- Housing of an upright linear actuator. It carries the drive and is bolted to a simulator cockpit.
- Datum: lower end, on the axis. The end plate sits at 0, the top cap at 398 mm.
- Inside: two drive blocks and the cap's spigot, 81.4 mm wide. M5 screws enter them through the ±y walls, in pairs 30 apart at height 64, and 55 apart at 177 and 391.
- Brackets lie against both ±y faces: four M8 each, 60 apart, at heights 26 and 161.
- The 80 mm square motor is lowered from above. On +x its sockets reach 48 from the axis; their plugs span y ±22 and begin at height 321.
- A cable hood on +x hooks in at y ±37.7, height 293, and takes M3 at y ±36, height 393.7. A cable clamp takes M4 at y ±23, height 294.
- Load: 1,045 N in use, 6 kN at an end stop, from the screws at 177 to the M8 points.
- Indoors, visible. 1,200 a year.

The section is constant and all the interfaces are holes in flat walls, so I saw 6063-T6 square tube to 398 mm and machine three faces. It is 90 mm square with 4 mm walls, which leaves an 82 mm bore for the 81.4 mm blocks.

Stress does not set the wall: where four 11 mm holes cross it, 6 kN over 90² - 82² - 4 x 11 x 4 = 1,200 mm² is 5 MPa. The countersinks do. At 12 mm diameter they go 3.25 mm deep and leave 0.75 mm of straight hole. They let the M5 heads sink below the face, so the brackets pass over them. The M8 points are 11 mm holes for blind rivet nuts, because 4 mm of aluminium is too little thread for M8.

On +x, a 48 mm slot runs from height 317 out through the top edge. A closed window would stop the motor's sockets on their way down. The hood's hooks get 4 x 14 mm slots, and its M3 and the clamp's M4 screws are tapped into the wall. Black powder coats the outside only.

The model, in CadQuery:

```python
"""Body tube."""

import cadquery as cq

CLEAR = {2.5: 2.9, 3: 3.4, 4: 4.5, 5: 5.5, 6: 6.6, 8: 9.0}
TUBE_W, TUBE_WALL, TUBE_L, TUBE_R = 90, 4, 398, 1
WALL_SCREW_ROWS = {"guide": (30, 64), "bearing": (55, 177), "cap": (55, 391)}  # spacing, height
WALL_CSK = 12
MOUNT_W, MOUNT_HS = 60, (26, 161)  # M8 bracket pattern
RIVET_NUT = {8: (17, 11, 15), 6: (13, 9, 13)}  # head, shank, length
HOOD_SCREW_W = 72
HOOD_SCREW_H = 393.7
HOOK_Y = 37.7
HOOK_SLOT = (4, 14)
HOOK_H = 293
PLUG_SLOT_W = 48
PLUG_SLOT_H = 317
CLAMP_H = 294
CLAMP_SCREW_W = 46

wall_holes = [(x, height) for width, height in WALL_SCREW_ROWS.values() for x in (-width / 2, width / 2)]
mount_holes = [(x, h) for h in MOUNT_HS for x in (-MOUNT_W / 2, MOUNT_W / 2)]

tube = (
    cq.Workplane("XY")
    .box(TUBE_W, TUBE_W, TUBE_L, centered=(True, True, False))
    .edges("|Z")
    .fillet(TUBE_R)
    .faces(">Z")
    .workplane()
    .rect(TUBE_W - 2 * TUBE_WALL, TUBE_W - 2 * TUBE_WALL)
    .cutThruAll()
)

for side in (-1, 1):
    wall = cq.Plane(origin=(0, side * TUBE_W / 2, 0), xDir=(-side, 0, 0), normal=(0, side, 0))
    tube = (
        tube.copyWorkplane(cq.Workplane(wall))
        .pushPoints(wall_holes)
        .cskHole(CLEAR[5], WALL_CSK, 90, depth=TUBE_WALL + 1)
        .copyWorkplane(cq.Workplane(wall))
        .pushPoints(mount_holes)
        .hole(RIVET_NUT[8][1], TUBE_WALL + 1)
    )

hood_face = cq.Workplane("YZ", origin=(TUBE_W / 2, 0, 0))
plug_slot = cq.Sketch().rect(PLUG_SLOT_W, 2 * (TUBE_L - PLUG_SLOT_H)).vertices().fillet(5)
tube = (
    tube.copyWorkplane(hood_face)
    .center(0, TUBE_L)
    .placeSketch(plug_slot)
    .cutBlind(-TUBE_WALL)
    .copyWorkplane(hood_face)
    .pushPoints([(-HOOK_Y, HOOK_H), (HOOK_Y, HOOK_H)])
    .slot2D(HOOK_SLOT[1], HOOK_SLOT[0], 90)
    .cutBlind(-TUBE_WALL)
    .copyWorkplane(hood_face)
    .pushPoints([(-HOOD_SCREW_W / 2, HOOD_SCREW_H), (HOOD_SCREW_W / 2, HOOD_SCREW_H)])
    .circle(3 / 2)
    .cutBlind(-TUBE_WALL)
    .copyWorkplane(hood_face)
    .pushPoints([(-CLAMP_SCREW_W / 2, CLAMP_H), (CLAMP_SCREW_W / 2, CLAMP_H)])
    .circle(4 / 2)
    .cutBlind(-TUBE_WALL)
)

result = tube
```
